A wound stator stands in a stream of cooling air. Keep dust, water and fingers off its wire, and keep any pull on its leads away from their joints.

Origin: middle of the core, z toward the inlet. The core is 36 mm long and 62.4 mm across. Its coils' ends reach z = ±24, between insulating fences of 15.3 and 30.4 mm radius. Twelve slot mouths, 2.4 mm wide, lie open between the teeth.

On the rear coil ends lies a thermal cut-out, 13.5 × 5.4 × 2.5 mm, at (0, 22). Leads go rearward in two 3.8 mm sleeves, at (-22.5, -8) and (3, 22).

Magnets turn at 32 mm radius. The rotor's crown passes at z = 29, and a fixed floor lies at z = -36. The winding may reach 120 °C and sheds most of 25 W. 20,000 a year.

Only a liquid reaches between the wires, so the cover is epoxy, potted under vacuum in a mould round the finished stator. It also carries heat from the copper better than trapped air.

Over the coil ends the resin is 2.5 mm thick, to z = ±26.5. That is just the cut-out's height, so the cut-out lies flush and close to the copper. The heads stay within 30.4 mm radius, 1.6 mm clear of the magnets, and taper by 3° to leave the mould. Resin also closes the slot mouths, 1 mm below the tooth faces, so nothing stands into the air gap.

Round each sleeve rises an anchor, 8 mm across at its foot and 4 mm proud of the head. It grips its sleeve over 6.5 mm, or 4 mm where the sleeve stands on the cut-out, takes the pull and plugs the sleeve's end against moisture.

CAD program (CadQuery, mm):

```python
"""Encapsulation. Resin over both winding heads and down the slots' mouths: it keeps dust, water and fingers off the wire."""

from math import radians, tan
import cadquery as cq

SLOTS = 12
CORE_L = 36
SHOE_R = 29
TOOTH_W = 3.6
SLOT_MOUTH = 2.4
LINER_T = 1.1
LINER_IN = 15.3
LINER_OUT = 30.4
FENCE_H = 3
FENCE_T = 1.1
COIL_IN, COIL_OUT, COIL_END, RESIN_T = 17.4, 27.9, 6, 2.5
CUTOUT_C, CUTOUT_SIZE = (0, 22), (13.5, 5.4, RESIN_T)  # the thermal cut-out on the rear winding head
DRAFT = 3
PHASE_LEADS = (-22.5, -8)
CUTOUT_LEADS = (3, CUTOUT_C[1])
SLEEVE_D = 3.8
ANCHOR_D = 8
ANCHOR_H = 4
LEADS = [PHASE_LEADS, CUTOUT_LEADS]


def make_winding():
    """The room that twelve tooth coils fill: three phases in star."""
    section = (
        cq.Sketch()
        .push([((COIL_IN + COIL_OUT) / 2, 0)])
        .rect(COIL_OUT - COIL_IN, CORE_L + 2 * COIL_END)
        .reset()
        .vertices()
        .fillet(2)
        .reset()
    )
    teeth = (
        cq.Workplane("XY")
        .polarArray(COIL_IN, 0, 360, SLOTS)
        .box(COIL_OUT, TOOTH_W + 2 * LINER_T, CORE_L + 2 * LINER_T)
    )
    return cq.Workplane("XZ").placeSketch(section).revolve(360, (0, 0), (0, 1)).cut(teeth)


winding, star = make_winding(), CORE_L / 2 + LINER_T
fence, top = star + FENCE_H, CORE_L / 2 + COIL_END + RESIN_T
fence_lean, top_lean = [(z - star) * tan(radians(DRAFT)) for z in (fence, top)]
head = (
    cq.Sketch()
    .polygon([
        (LINER_IN + FENCE_T, star),
        (LINER_OUT - FENCE_T, star),
        (LINER_OUT - FENCE_T, fence),
        (LINER_OUT - fence_lean, fence),
        (LINER_OUT - top_lean, top),
        (LINER_IN + top_lean, top),
        (LINER_IN + fence_lean, fence),
        (LINER_IN + FENCE_T, fence),
        (LINER_IN + FENCE_T, star),
    ])
    .vertices(">Y")
    .fillet(2)
    .reset()
)
mouths = (  # it also fills the slots' crevices
    cq.Workplane("XY")
    .polarArray(SHOE_R, 180 / SLOTS, 360, SLOTS)
    .box(SLOT_MOUTH, SLOT_MOUTH, 2 * fence)
)
resin = (
    cq.Workplane("XZ")
    .placeSketch(head)
    .revolve(360, (0, 0), (0, 1))
    .mirror("XY", union=True)
    .union(mouths)
    .cut(winding)
)

# anchors, which take the pull off the leads' joints and plug the sleeves
anchor_l = RESIN_T + ANCHOR_H
anchor = cq.Solid.makeCone(ANCHOR_D / 2 - anchor_l * tan(radians(DRAFT)), ANCHOR_D / 2, anchor_l)
leads = cq.Workplane("XY", origin=(0, 0, -top - ANCHOR_H)).pushPoints(LEADS)
for cone in leads.eachpoint(lambda loc: anchor.moved(loc), True).vals():
    resin = resin.union(cq.Workplane(obj=cone))
resin = resin.cut(leads.circle(SLEEVE_D / 2).extrude(anchor_l))

cutout = cq.Workplane("XY", origin=(*CUTOUT_C, -top)).box(*CUTOUT_SIZE, centered=(True, True, False))
result = resin.cut(cutout)
```
